A ball screw runs above two seats in a channel. This part locates the screw in every direction except rotation. Datum: seats z = 0, screw axis y = 0 and z = 29, motor-side face x = 0. Sizes in mm.

- Bearings: a matched angular contact pair, 32 outside and 18 wide together, from x = 1. A collar 20.5 across turns behind them.
- Thrust: 2,400 N either way.
- A pressing plate, 47 square, loads the outer rings from the motor side with 5 kN; four M4 screws on a 33.2 square.
- Seats between y = 29.5 and 51.5 each side, then kerbs 3.5 high. M6 threads at y = ±41, x = 7 and 21; 6 mm holes at y = ±34.5, x = 14, 10 deep.
- Two rubber stops on the far face, 16.6 above the axis and 16.6 to each side: stem 9.8 across, 4 long, M3 screw.
- Room: 30 along x; 138 wide up to z = 35, 93 wide up to z = 71.

Make 1,000 a year.

Thrust, height and squareness all meet in one bore, so I mill and bore the block from 6061-T6 plate and anodise it.

The bearing bore is 32 mm H7 and 19 mm deep. It ends at a shoulder with a 28 mm throat, which carries the outer rings and clears the collar by 3.75 mm all round. Preload and thrust together, 7.4 kN, put about 47 MPa on that shoulder. The tower is 49 mm wide, which leaves 8.5 mm of wall beside the bore.

Thrust acts 29 mm above the seats and tips the block with 70 N m. Four M6 screws through wide ears, at 5 kN each and centred 14 mm from the edge, resist 280 N m. Two dowels pressed into the ears take the thrust in shear.

The block is 28 mm long. Rebates 4 mm high clear the kerbs. Pockets 4 mm deep sink the stops' stems and screws, so nearly their full length outside can be squeezed.

The model, in FreeCAD:

```python
"""Fixed support. z = 0 lies 21 below the seats, so the seats are at z = 21 and the screw axis at z = 50; x and y are the brief's."""

import math
import FreeCAD as App
import Part
from FreeCAD import Vector

AXIS_Z = 50
EDGE = 0.7  # lead-in of the bearing bore
PITCH = {3: 0.5, 4: 0.7, 5: 0.8, 6: 1, 8: 1.25}  # ISO metric coarse
CLEAR = {4: 4.5, 5: 5.5, 6: 6.6, 8: 9}
TIGHT = -0.02
SEAT_Z = 21
KERB_H = 3.5
INSIDE_R = 6  # hollow corners of milled outlines
RAIL_Y = 41.5
RAIL_W = 20
KERB_Y = RAIL_Y + RAIL_W / 2
FIXED_X = 79  # of the block's motor-side face; this and BEARING_X alone are counted from the machine's motor end
FIXED_L = 28
TOWER_W, EAR_W, EAR_Z = 49, 118, 36.5
SUPPORT_PLAY = 0.6  # of the foot between the kerbs, both sides together
EAR_SCREW_Y = 41
FIXED_SCREW_XS = (7, FIXED_L - 7)
THRUST_DOWEL_D = 6
THRUST_DOWEL_Y = 34.5
SUPPORT_OUTLINE = [(EAR_W / 2, SEAT_Z), (EAR_W / 2, EAR_Z, 1.5), (TOWER_W / 2, EAR_Z, INSIDE_R), (TOWER_W / 2, AXIS_Z + TOWER_W / 2, 3)]
REBATE_H = KERB_H + 0.5  # under the ears, over the kerbs
FIXED_BEARING = (15, 32, 9)
THROAT_D = 28
RETAINER_TAP = 9
SPIGOT_L = 1.5
RETAINER_GAP = 0.5  # the flange stands off the support, so that the screws, at 1 N m, preload the pair whatever its width
BEARING_X = FIXED_X - RETAINER_GAP + SPIGOT_L
FIXED_SEAT_L = BEARING_X + 2 * FIXED_BEARING[2] - FIXED_X
STEM_L = 4
STEM_SEAT = 10
BUMPER_TAP = 7.5
NUT_PCD = 47
NUT_ANGLES = (0, 45, 135, 180, 225, 315)
SIDES = (-1, 1)


def pair(y, z):
    return [(side * y, z) for side in SIDES]


def square(width, z=AXIS_Z):
    return [spot for rise in SIDES for spot in pair(width / 2, z + rise * width / 2)]


TOWER_SQUARE = NUT_PCD * math.sin(math.radians(NUT_ANGLES[1]))  # the stops catch the heads of two screws in the ball nut's flange, which stand on the same square
RETAINER_HOLES = square(TOWER_SQUARE)
BUMPER_HOLES = square(TOWER_SQUARE)[2:]
THRUST_DOWELS = [(FIXED_L / 2, side * THRUST_DOWEL_Y) for side in SIDES]


def end_face(x, way, spots):
    """Points on an end face, each with the direction the face looks."""
    return [(Vector(x, y, z), Vector(way, 0, 0)) for y, z in spots]


def level_face(z, way, spots):
    """Points on a level face, each with the direction the face looks."""
    return [(Vector(x, y, z), Vector(0, 0, way)) for x, y in spots]


def drilled(shape, places, d, depth):
    for point, way in places:
        shape = shape.cut(Part.makeCylinder(d / 2, depth, point, way * -1))
    return shape


def tapped(shape, places, d, depth):
    """A blind thread, drilled three pitches deeper."""
    shape = drilled(shape, places, d, depth)
    return drilled(shape, places, d - PITCH[d], depth + 3 * PITCH[d])


def bored(shape, places, d, depth):
    """A seat with its lead-in."""
    shape = drilled(shape, places, d, depth)
    for point, way in places:
        shape = shape.cut(Part.makeCone(d / 2 + EDGE, d / 2 - EDGE, 2 * EDGE, point, way * -1))
    return shape


def mirrored(half):
    return [*half, *((-y, *rest) for y, *rest in reversed(half))]


def symmetric(half, length):
    """A bar along x from the right half of its section, listed from the bottom up; a third number rounds that corner."""
    corners = mirrored(half)
    points = [Vector(0, y, z) for y, z, *_ in corners]
    bar = Part.Face(Part.makePolygon(points + points[:1])).extrude(Vector(length, 0, 0))
    for y, z, *radius in corners:
        if radius:
            middle = Vector(length / 2, y, z)
            edges = [e for e in bar.Edges if e.CenterOfMass.distanceToPoint(middle) < 0.001]
            bar = bar.makeFillet(radius[0], edges)
    return bar


def support_blank(length, screw_xs):
    """A tower on two ears, whose foot fits between the kerbs of the base."""
    blank = symmetric(SUPPORT_OUTLINE, length)
    width = EAR_W / 2 - KERB_Y + SUPPORT_PLAY
    for y, z in pair((EAR_W / 2 + KERB_Y) / 2, SEAT_Z):
        blank = blank.cut(Part.makeBox(length, width, 2 * REBATE_H, Vector(0, y - width / 2, z - REBATE_H)))
    screws = level_face(EAR_Z, 1, [(x, side * EAR_SCREW_Y) for x in screw_xs for side in SIDES])
    return drilled(blank, screws, CLEAR[6], EAR_Z)


def bumper_seat(shape, places):
    shape = drilled(shape, places, STEM_SEAT, STEM_L)
    return tapped(shape, places, 3, STEM_L + BUMPER_TAP)


support = support_blank(FIXED_L, FIXED_SCREW_XS)
axis = end_face(0, -1, [(0, AXIS_Z)])
support = bored(support, axis, FIXED_BEARING[1], FIXED_SEAT_L)  # H7
support = drilled(support, axis, THROAT_D, FIXED_L)
support = tapped(support, end_face(0, -1, RETAINER_HOLES), 4, RETAINER_TAP)
support = bumper_seat(support, end_face(FIXED_L, 1, BUMPER_HOLES))
support = drilled(support, level_face(SEAT_Z, -1, THRUST_DOWELS), THRUST_DOWEL_D + TIGHT, EAR_Z)

result = support.removeSplitter()
Part.show(result)
```
